When a luggage trolley's platform is lowered, this leg swings out and holds up its front. The datum is the leg's pivot axis, with widths from the middle.

It turns in the platform's side tubes: 10 mm with 1 mm walls, inner faces at ±83.5, holed on the inner side to suit. A 7 mm cross wire, 156 mm long, is welded across it, and two links push on that wire. Folded, the wire's axis is 24.5 mm in front of the platform's plane and 20 mm below the pivot. The leg then swings 109° forward and up to its stop.

Open, the floor is 107 mm under the pivot and falls away forward by 3°. The foot must stand at least 50 mm ahead of the pivot, so that the floor's push holds it open. Folded, keep within 40 mm of the platform's plane.

The links load each side with 300 N away from the pivot, at times 450. It stands in wet and salt. 100,000 a year.

A single 5 mm wire, bent in a U with its ends turned outward, makes pivots, cranks and foot. The uprights stand at ±76, 5 mm clear of the platform's sides.

Below the pivots the wire first runs forward at 40° for 37 mm. This crank puts the cross wire where the links have about 26 mm of lever to start the leg moving; a straight leg would give about 6. Open, the foot is about 108 mm below the pivot and 67 ahead. Its middle arches up 6 mm, so that it stands on two corners.

The links' load acts 8 mm from the pivot's wall and 6 mm from the wire's axis, 10 together: 300 × 10 / 12.3 = 244 MPa, or 366 at the overload. The cross wire's bending adds to this; cold-drawn S355 yields at 520.

The ends reach ±91 inside the tubes and are chamfered 0.8 mm to find their holes. The wire is CNC bent, and chromium plated after welding.

The leg is made, and drawn, with both cranks bent inward by 25°, 22 mm from the pivot axis and clear of the welds; the sizes above are those once it is straightened. With straight cranks it could not be put in: it would measure 182 mm over its ends, the tubes stand 167 apart, and the welded cross wire keeps the cranks from springing. Bent, it measures 162 and passes with 2.5 to spare on each side. Once it is between the tubes, a jig straightens the cranks, which puts the ends in their holes. This cracks the plating at the two bends, so they are lacquered afterwards against the salt.

CAD program (CadQuery, mm):

```python
"""Leg, as it is made; its cranks are straightened once it is between the platform's tubes."""

import math

import cadquery as cq

ROD_D = 5  # the leg's wire
ROD_R = 8
LEG_X = 76
LEG_END_X = 91
LEG_CHAMFER = 0.8
LEG_L = 124
LEG_FOOT_Y = 28  # parked on the open leg, the trolley leans back by 3 degrees
LEG_ARCH = 6
CRANK_L, CRANK_ANGLE = 37, 40
CRANK_KINK, KINK_ANGLE = 22, 25  # where and how far the cranks are bent inward to go in, clear of the cross wire's welds


def both_sides(*points):
    """The corners of a symmetric bent piece, from those of its right half."""
    return [(-x, y, z) for x, y, z in points] + [(x, y, z) for x, y, z in reversed(points) if x]


crank_angle = math.radians(CRANK_ANGLE)
kink = math.radians(KINK_ANGLE)
end_l = LEG_END_X - LEG_X
bend_x = LEG_X - CRANK_KINK * math.sin(kink)
bend_down = CRANK_KINK * (1 - math.cos(kink))
# From the wire's end to the crank's foot: x, and the way down the crank from the pivot axis
crank = [
    (bend_x + end_l * math.cos(kink), bend_down - end_l * math.sin(kink)),
    (bend_x, bend_down),
    (LEG_X, CRANK_KINK),
    (LEG_X, CRANK_L),
]
corners = both_sides(
    *[(x, down * math.sin(crank_angle), -down * math.cos(crank_angle)) for x, down in crank],
    (LEG_X, LEG_FOOT_Y, -LEG_L),
    (0, LEG_FOOT_Y, LEG_ARCH - LEG_L),
)
leg_path = cq.Wire.makePolygon([cq.Vector(*corner) for corner in corners]).fillet(ROD_R)

end, bend = [cq.Vector(*corner) for corner in corners[:2]]

leg = (
    cq.Workplane(cq.Plane(end, normal=bend - end))
    .circle(ROD_D / 2)
    .sweep(leg_path)
    .faces("<X or >X")
    .edges()
    .chamfer(LEG_CHAMFER)
)

result = leg
```
